The last link of a robot thumb carries a soft pad and a touch sensor. Datum: its pivot, x across, y to the back, z to the end.

It turns through 72° on a 2 mm pin, which it holds, round two lugs 13.1 mm over their thrust faces and 2.5 in radius. A link, 1.5 thick with an eye of 1.8 mm radius, pulls on a 2 mm pin 5 mm from the pivot, 42° above the front, with about 125 N. That pin goes in from one side, once the joint is together.

The pad is 12 mm deep at its lower end and needs a flat back and a shoulder to butt against. The sensor, 9.6 × 9 × 0.8, lies flat under it, and its lead runs down to the joint in a 4 mm grommet. The pad takes 18 N, centred about 18 mm from the pivot. The thumb is 17 wide there, and the tip may reach 30 mm from the pivot. Yearly need: 300. The pad will be bonded on in a fixture that must grip bare metal.

Here the pad is the working face, so the metal is a spine with a joint at its foot. I mill it from 7075-T6 and anodise it.

Above a ledge 8.8 mm from the pivot, a plate 4 mm thick backs the pad. It is 17 wide and narrows to a round end at 28 mm. Bending at the ledge is 18 × 9.6 = 173 N mm, which a 17 × 4 section, notched for the sensor's lead, bears at under 5 MPa. Below the ledge the body has its full depth, so its upper face is the pad's shoulder.

The foot has two cheeks, 1.9 thick and 13.2 apart, which leaves 0.1 of side play on the lugs. Between them a clevis with a 1.7 mm slot holds the link pin. A slot through one cheek lets that pin in.

A 3.8 mm hole runs from the joint up through the ledge for the sensor's lead and squeezes the grommet. Two small centre holes in the sides, below the pad, hold the tip while it is bonded.

The part in FreeCAD (millimetres):

```python
"""Thumb tip."""

import math
import FreeCAD as App
import Part
from FreeCAD import Vector

X, Y, Z = Vector(1, 0, 0), Vector(0, 1, 0), Vector(0, 0, 1)
SIDES = (-1, 1)
PIN = 2
FINGER_W = 16
FRONT_R = 5
CHEEK_R, CHEEK_X, HOOD_Y, HOOD_R = 4.5, 6.6, 5.2, 2
ROOT_R = 1.6
CLEVIS_X, CLEVIS_R, CLEVIS_FLARE, LINK_SLOT, FLOOR_Z = 2, 1.9, 2.4, 1.7, 4.5
ACCESS_D = 2.2  # way in for the link pin
SIGHT_SLOT, SIGHT_AT = (2.4, 1.1), (1.3, 2.5)
LINK_R = 1.8
LEAD_AT = (-2.9, 6.1)
LEAD_HOLE = 3.8
THUMB_HEEL = [(4.4, -1.2), (10, -1.2)]
THUMB_TIP = dict(width=17, length=28, end=7.2, front=-11, seat=1, back=5, ledge=8.8, edge=2, centre=(-6.9, 7), heel=THUMB_HEEL)
TIP_RIM, CENTRE_HOLE = 1.1, (0.8, 1.6, 1)  # the centre holes hold a tip while its pad is bonded: bore, mouth, depth
SENSOR = (9.6, 0.8, 9)
THUMB_TIP_LEVER = (5, 42)
THUMB_HOOD_Y = 3.9


def lever(radius, angle):
    """(y, z) of a link pin."""
    return -radius * math.cos(math.radians(angle)), radius * math.sin(math.radians(angle))


def panel(u0, u1, v0, v1, low_r=0, high_r=0):
    """A rectangle, with a radius at its two low and its two high corners."""
    return belt([(u0 + low_r, v0 + low_r, low_r), (u1 - low_r, v0 + low_r, low_r),
                 (u1 - high_r, v1 - high_r, high_r), (u0 + high_r, v1 - high_r, high_r)])


def belt(circles):
    """Tangents and arcs, anticlockwise round points (u, v) and circles (u, v, r); a negative r is hollow."""
    circles = [(Vector(c[0], c[1], 0), c[2] if len(c) == 3 else 0) for c in circles]
    runs = []
    for (a, ra), (b, rb) in zip(circles, circles[1:] + circles[:1]):
        heading = math.atan2((b - a).y, (b - a).x) - math.asin((rb - ra) / (b - a).Length)
        out = Vector(math.sin(heading), -math.cos(heading), 0)
        runs.append((heading, a + out * ra, b + out * rb))
    edges = []
    for (heading, start, end), (following, onward, _), (centre, r) in zip(runs, runs[1:] + runs[:1], circles[1:] + circles[:1]):
        edges.append(Part.LineSegment(start, end).toShape())
        if r:
            middle = heading + (following - heading) % math.copysign(2 * math.pi, r) / 2
            out = Vector(math.sin(middle), -math.cos(middle), 0)
            edges.append(Part.Arc(end, centre + out * r, onward).toShape())
    return Part.Face(Part.Wire(edges))


def slot(a, b, width):
    return belt([(*a, width / 2), (*b, width / 2)])


def along_x(sketch, x0, x1):
    """Extrudes a (y, z) sketch."""
    place = App.Placement(X * x0, App.Rotation(Vector(1, 1, 1), 120))
    return sketch.transformed(place.toMatrix()).extrude(X * (x1 - x0))


def along_z(sketch, z0, z1):
    """Extrudes an (x, y) sketch."""
    return sketch.translated(Z * z0).extrude(Z * (z1 - z0))


def hole(at, way, diameter, depth):
    return Part.makeCylinder(diameter / 2, depth, Vector(*at), way)


def cheeks_and_clevis(body, width, pin_lever, hood=HOOD_Y, floor=FLOOR_Z):
    """The lower end of a middle segment or tip: two cheeks, the hood between them, and the link's clevis."""
    y, z = lever(*pin_lever)
    body = body.cut(along_z(panel(-CHEEK_X, CHEEK_X, -20, hood, 0, HOOD_R if hood == HOOD_Y else ROOT_R), -6, floor))
    if hood == THUMB_HOOD_Y:
        body = body.cut(along_z(panel(-CHEEK_X, CHEEK_X, 0, 20), -6, THUMB_HEEL[0][1]))
    for side in SIDES:
        body = body.fuse(along_x(belt([(y, z, CLEVIS_R), (y + CLEVIS_R + CLEVIS_FLARE, floor + 1), (y - CLEVIS_R, floor + 1.5)]), side * LINK_SLOT / 2, side * CLEVIS_X))
    body = body.removeSplitter()
    body = body.cut(along_z(slot((0, y - 4), (0, y + CLEVIS_R), LINK_SLOT), -6, z + LINK_R + 0.15))
    body = body.cut(hole((-CLEVIS_X, y, z), X, PIN, 2 * CLEVIS_X))
    if width == FINGER_W:
        body = body.cut(hole((CHEEK_X, y, z), X, ACCESS_D, width / 2 - CHEEK_X))
    else:
        body = body.cut(along_x(slot((y, z), (y - 4, z - 2), ACCESS_D), CHEEK_X, width / 2))
    body = body.cut(hole((-width / 2, 0, 0), X, PIN, width))
    (long, wide), (sy, sz) = SIGHT_SLOT, SIGHT_AT
    for side in SIDES:
        body = body.cut(along_x(slot((sy - (long - wide) / 2, sz), (sy + (long - wide) / 2, sz), wide), side * (CHEEK_X - 0.5), side * width / 2))
    return body


def tip_half_width(z, width, length, end, ledge, **_):
    """A tip's outline from the front: straight to the ledge, a long flank arc, then the end arc."""
    rise, inset = length - end - ledge, width / 2 - end
    flank = end + (rise ** 2 + inset ** 2) / (2 * inset)
    blend = ledge + rise * flank / (flank - end)
    if z is None:
        return blend
    if z < blend:
        return width / 2 - flank + math.sqrt(flank ** 2 - (z - ledge) ** 2)
    return math.sqrt(end ** 2 - (z - length + end) ** 2)


sizes = THUMB_TIP
pin_lever = THUMB_TIP_LEVER
hood = THUMB_HOOD_Y

width, length, _, front, seat, back, ledge, edge, centre, heel = sizes.values()
half, blend = width / 2, tip_half_width(None, **sizes)
neck = tip_half_width(blend, **sizes)
flank_z = (ledge + blend) / 2
flank_x = tip_half_width(flank_z, **sizes)

low_left, low_right = Vector(-half, back, -6), Vector(half, back, -6)
ledge_left, ledge_right = Vector(-half, back, ledge), Vector(half, back, ledge)
neck_left, neck_right = Vector(-neck, back, blend), Vector(neck, back, blend)
profile = Part.Wire([
    Part.LineSegment(ledge_left, low_left).toShape(),
    Part.LineSegment(low_left, low_right).toShape(),
    Part.LineSegment(low_right, ledge_right).toShape(),
    Part.Arc(ledge_right, Vector(flank_x, back, flank_z), neck_right).toShape(),
    Part.Arc(neck_right, Vector(0, back, length), neck_left).toShape(),
    Part.Arc(neck_left, Vector(-flank_x, back, flank_z), ledge_left).toShape(),
])
body = Part.Face(profile).extrude(Y * (seat - back))
# the rim of the back, except its bottom edge
rim = [e for e in body.Edges if e.CenterOfMass.y > back - 0.01 and e.CenterOfMass.z > -5]
body = body.makeFillet(edge, rim)
body = body.fuse(along_z(panel(-half, half, front, seat, FRONT_R - 1), -6, ledge)).removeSplitter()
body = body.common(along_x(belt([(front - 0.5, ledge - TIP_RIM + 0.3), (-CHEEK_R, FLOOR_Z - 0.4), (0, 0, CHEEK_R), *heel,
                                 (10, length + 1), (front - 0.5, length + 1)]), -width, width))
body = cheeks_and_clevis(body, width, pin_lever, hood)
body = body.cut(hole((LEAD_AT[0], seat - SENSOR[1] / 2, 0), Z, LEAD_HOLE, ledge + 0.5))
bore, wide, deep = CENTRE_HOLE
for side in SIDES:
    at = (side * half, *centre)
    body = body.cut(Part.makeCone(wide / 2, bore / 2, (wide - bore) / 2, Vector(*at), X * -side))
    body = body.cut(hole(at, X * -side, bore, deep))

result = body.removeSplitter()
Part.show(result)
```
